- Holds the shape of an outer wing about two metres from the aircraft's centre. The next ribs are some 370 away.
- Datum: the main spar's middle plane on the chord line, x forward, z up.
- Section: chord 376, leading edge at x = 150, 14% thick with 3% camber. Skins 1.2 thick.
- Main spar: a web 6 thick at x = 0, with a cap 24 wide and 3 thick under each skin.
- Rear spar: 4 thick, at x = -108.
- Foam strips, 6 thick, lie under both skins from x = 13 to 105 and from -13 to -105.
- A glass tape, 25 wide, is folded inside the leading edge.
- Two servo leads, 4 across, pass near x = -33 at z = 9 and 14.
- Air load: about 290 N at 3.8 g.
- Number needed: 80 a year.

A load of 290 N spread along both skins is light, so the rib should weigh little and place everything else. Plywood of 4 mm, cut by laser, does both.

Slots from below reach to mid height at each spar, and the rib drops over webs that are slotted from above. The parts then square each other while the glue sets. Notches at top and bottom take the spar caps and foam strips, so the skins lie smoothly over all of them.

Two windows lighten the rib, one on each side of the main spar. They keep 15 mm from the outer surface, which leaves about 7 mm of wood under the foam. The rear one also passes the servo leads. The nose is cut off 12 mm behind the leading edge, where the folded tape needs the space.

The model, in CadQuery:

```python
"""Wing rib 4, drawn flat: x points forward and y up, which is the brief's z. z = 0 is the middle of its thickness."""

import math
import cadquery as cq

BOND = 0.15  # glue line under a skin
FIT = 0.1  # glue line in a slot or round a tube
SEAM = 0.6  # between two modules
TAPED_NOSE = 12
DIHEDRAL, INCIDENCE = 2.4, 2.4
WING = cq.Location((45, 0, 635)) * cq.Location((0, 0, 0), (1, 0, 0), DIHEDRAL) * cq.Location((0, 0, 0), (0, 1, 0), -INCIDENCE)
ROOT_CHORD, TIP_CHORD, SPAR_SHARE = 505, 298, 0.4
WING_FOIL = (0.14, 0.03)  # NACA 3414
EDGE_R = 2.2
WING_WALL = 1.2
ROOT_JOINT, TIP_JOINT = 480, 3298
WEB_T, CAP_T, CAP_WIDTHS, REAR_SPAR_T = 6, 3, (40, 12), 4
SKIN_CORE_T, SKIN_CORE_SHARE, SKIN_CORE_GAP = 6, 0.12, 1
RIB_T = 4
HINGE_SHARE, AILERON_SPLIT, AILERON_LENGTH = 0.75, 2765, 328
SURFACE_GAP = 2
COVE_GAP = 1.5
BOOM_Y = 950
BOOM_Z = 604


def sin(angle):
    return math.sin(math.radians(angle))


def cos(angle):
    return math.cos(math.radians(angle))


def steps(start, end, count):
    return [start + (end - start) * k / count for k in range(count + 1)]


def point(place, x=0, y=0, z=0):
    return cq.Vector((place * cq.Location((x, y, z))).toTuple()[0])


def foil_point(chord, side, share):
    """(x behind the leading edge, negative; z) on the upper (1) or lower (-1) face of a NACA four-digit section with a blunt edge."""
    thick, camber = WING_FOIL
    half = 5 * thick * (0.2969 * math.sqrt(share) - 0.126 * share - 0.3516 * share ** 2 + 0.2843 * share ** 3 - 0.1036 * share ** 4)
    mean = camber * (1 - ((share - 0.4) / (0.4 if share < 0.4 else 0.6)) ** 2)
    return cq.Vector(-share * (chord - EDGE_R), chord * (mean + side * half) + side * EDGE_R * share)


def foil_face(lead, chord, side, inset=0.0, count=16):
    """Points of one face from the leading edge back to the trailing edge, inset square to it."""
    points = [cq.Vector(lead - inset, 0)]
    for u in steps(0, 1, count)[1:]:
        share = u * u * (1.5 - 0.5 * u)
        way = (foil_point(chord, side, share + 1e-5) - foil_point(chord, side, share - 1e-5)).normalized()
        points.append(cq.Vector(lead, 0) + foil_point(chord, side, share) + cq.Vector(-way.y, way.x) * (side * inset))
    return points


def foil_z(lead, chord, side, x, inset=0.0):
    """Height of a face at x, or of what lies inset under it."""
    share = min(max((lead - x) / (chord - EDGE_R), 1e-4), 1)
    a, b = foil_point(chord, side, share - 5e-5), foil_point(chord, side, share + 5e-5)
    return (a.y + b.y) / 2 - side * inset * (b - a).Length / abs(b.x - a.x)


def wing_plan(y):
    """Leading edge and chord of the wing at y, outboard of the root fillet."""
    chord = ROOT_CHORD + (TIP_CHORD - ROOT_CHORD) * y / TIP_JOINT
    return SPAR_SHARE * chord, chord


def wing_z(x, y, side, inset=0.0):
    return foil_z(*wing_plan(y), side, x, inset)


def skin_seat(x, y, side):
    """A place on the wing's skin: x forward along it, z out of it."""
    def on(x, y):
        return cq.Vector(x, y, wing_z(x, y, side))

    forward, outward = on(x + 1, y) - on(x - 1, y), on(x, y + 1) - on(x, y - 1)
    return cq.Location(cq.Plane(origin=on(x, y), xDir=forward, normal=forward.cross(outward) * side))


def rib_blank(plan, inset, rear, nose):
    """What lies inset under both skins, from the nose back to x = rear."""
    lead, chord = plan
    upper, lower = (foil_face(lead, chord, side, inset) for side in (1, -1))
    pace = [float(k) for k in range(len(upper))]
    return (
        cq.Workplane("XY")
        .spline(upper[::-1], parameters=pace)
        .spline(lower, parameters=pace)
        .close()
        .extrude(RIB_T / 2, both=True)
        .intersect(cq.Workplane("XY", origin=(rear, -90, -RIB_T)).box(lead - nose - rear, 180, 2 * RIB_T, centered=False))
    )


def rib_window(plan, front, rear, margin, radius=5):
    points = [(x, foil_z(*plan, side, x, margin)) for x, side in ((front, 1), (rear, 1), (rear, -1), (front, -1))]
    return cq.Workplane("XY").polyline(points).close().extrude(RIB_T, both=True).edges("|Z").fillet(radius)


def spar_slot(x, top, width):
    """A slot for a spar, open at the bottom."""
    return cq.Workplane("XY").moveTo(x, top - 30).rect(width, 60).extrude(RIB_T, both=True)


ROOT_FACE, TIP_FACE = ROOT_JOINT + SEAM / 2, TIP_JOINT + SEAM / 2  # where the ribs of a joint meet
ROOT_RIB_Y = ROOT_FACE + RIB_T / 2
TIP_RIB_Y = TIP_FACE - RIB_T / 2
BOOM_RIB_Y = point(WING.inverse, 0, BOOM_Y, BOOM_Z).y
COVE = SURFACE_GAP + AILERON_LENGTH + 1.8  # half length of the ailerons' bay
RIB_Y = [660, 1320, 1690, 2060, AILERON_SPLIT - COVE - 8, AILERON_SPLIT - 3.1, AILERON_SPLIT + COVE + 8]
SPAR_Y = (ROOT_RIB_Y + RIB_T / 2 + FIT, TIP_RIB_Y - RIB_T / 2 - FIT)
UNDER_WING_SKIN = WING_WALL + BOND
CORE_SPAN = (BOOM_RIB_Y + 26, RIB_Y[4] - 6)
SKIN_CORES = {"Upper front core": (1, True), "Upper rear core": (1, False),
              "Lower front core": (-1, True), "Lower rear core": (-1, False)}


def rear_spar_x(y):
    lead, chord = wing_plan(y)
    hinge_x = lead - HINGE_SHARE * chord
    aileron_nose = (wing_z(hinge_x, y, 1) - wing_z(hinge_x, y, -1)) / 2
    return hinge_x + aileron_nose + COVE_GAP + WING_WALL + 4 + REAR_SPAR_T / 2


def spar_middle(x, y):
    return (wing_z(x, y, 1) + wing_z(x, y, -1)) / 2


def cap_width(y):
    return CAP_WIDTHS[0] + (CAP_WIDTHS[1] - CAP_WIDTHS[0]) * (y - SPAR_Y[0]) / (SPAR_Y[1] - SPAR_Y[0])


def cap_place(y, side):
    """The middle of a spar cap at y, z toward its skin. The glue line is thicker where the upper skin arches over a wide cap."""
    arch = 0.2 * (cap_width(y) - CAP_WIDTHS[1]) / (CAP_WIDTHS[0] - CAP_WIDTHS[1]) if side > 0 else 0
    return skin_seat(0, y, side) * cq.Location((0, 0, -UNDER_WING_SKIN - arch - CAP_T / 2))


def cap_notch(y, side):
    place = cap_place(y, side)
    half, floor = cap_width(y) / 2 + 0.3, -CAP_T / 2 - 0.15
    corners = [point(place, x, 0, z) for x, z in ((-half, floor), (half, floor), (half, 12), (-half, 12))]
    return cq.Workplane("XY").polyline([(p.x, p.z) for p in corners]).close().extrude(RIB_T, both=True)


def core_edges(name, y):
    """x of a skin core's front and rear edge at y."""
    _, ahead = SKIN_CORES[name]
    (lead, chord), cap = wing_plan(y), cap_width(y) / 2 + SKIN_CORE_GAP
    return (lead - SKIN_CORE_SHARE * chord, cap) if ahead else (-cap, rear_spar_x(y) + REAR_SPAR_T / 2 + SKIN_CORE_GAP)


def core_sizes(name):
    """A core's place in the wing, the radius of its outer face, and the angle that it spans at each end."""
    side, _ = SKIN_CORES[name]
    ends = [[cq.Vector(x, y, wing_z(x, y, side, UNDER_WING_SKIN)) for x in steps(*core_edges(name, y), 2)] for y in CORE_SPAN]
    chords, along = [front - rear for front, _, rear in ends], ends[1][1] - ends[0][1]
    out = ((chords[0] + chords[1]).cross(along) * side).normalized()
    rises = [(crown - (front + rear) * 0.5).dot(out) for front, crown, rear in ends]
    radius = round(sum(chord.Length ** 2 for chord in chords) / (8 * sum(rises)), -1)
    place = cq.Location(cq.Plane(origin=ends[0][1], xDir=along.cross(out), normal=out))
    return place, radius, [math.degrees(round(chord.Length) / radius) for chord in chords]


def core_notch(name, y):
    first, last = CORE_SPAN
    place, radius, (wide, narrow) = core_sizes(name)
    half = (wide + (narrow - wide) * (y - first) / (last - first)) / 2 + math.degrees(1.2 * SKIN_CORE_GAP / radius)
    floor = radius - SKIN_CORE_T - BOND

    def at(r, a):
        p = point(place, r * sin(a), y - first, r * cos(a) - radius)
        return p.x, p.z

    return (
        cq.Workplane("XY")
        .moveTo(*at(floor, -half))
        .threePointArc(at(floor, 0), at(floor, half))
        .lineTo(*at(floor + 20, half))
        .threePointArc(at(floor + 20, 0), at(floor + 20, -half))
        .close()
        .extrude(RIB_T, both=True)
    )


number = 4

y = RIB_Y[number - 1]
plan = wing_plan(y)
rear = plan[0] - 0.92 * plan[1]
margin, spar_x = 9 + SKIN_CORE_T, rear_spar_x(y)

rib = rib_blank(plan, UNDER_WING_SKIN, rear, TAPED_NOSE)
for side in (1, -1):
    rib = rib.cut(cap_notch(y, side))
for name in SKIN_CORES:
    rib = rib.cut(core_notch(name, y))

result = (
    rib
    .cut(spar_slot(0, spar_middle(0, y) + FIT, WEB_T + 2 * FIT))
    .cut(rib_window(plan, -22, spar_x + 32, margin))
    .cut(rib_window(plan, plan[0] - 50, 24, margin))
    .cut(spar_slot(spar_x, spar_middle(spar_x, y) + FIT, REAR_SPAR_T + 0.3))
)
```
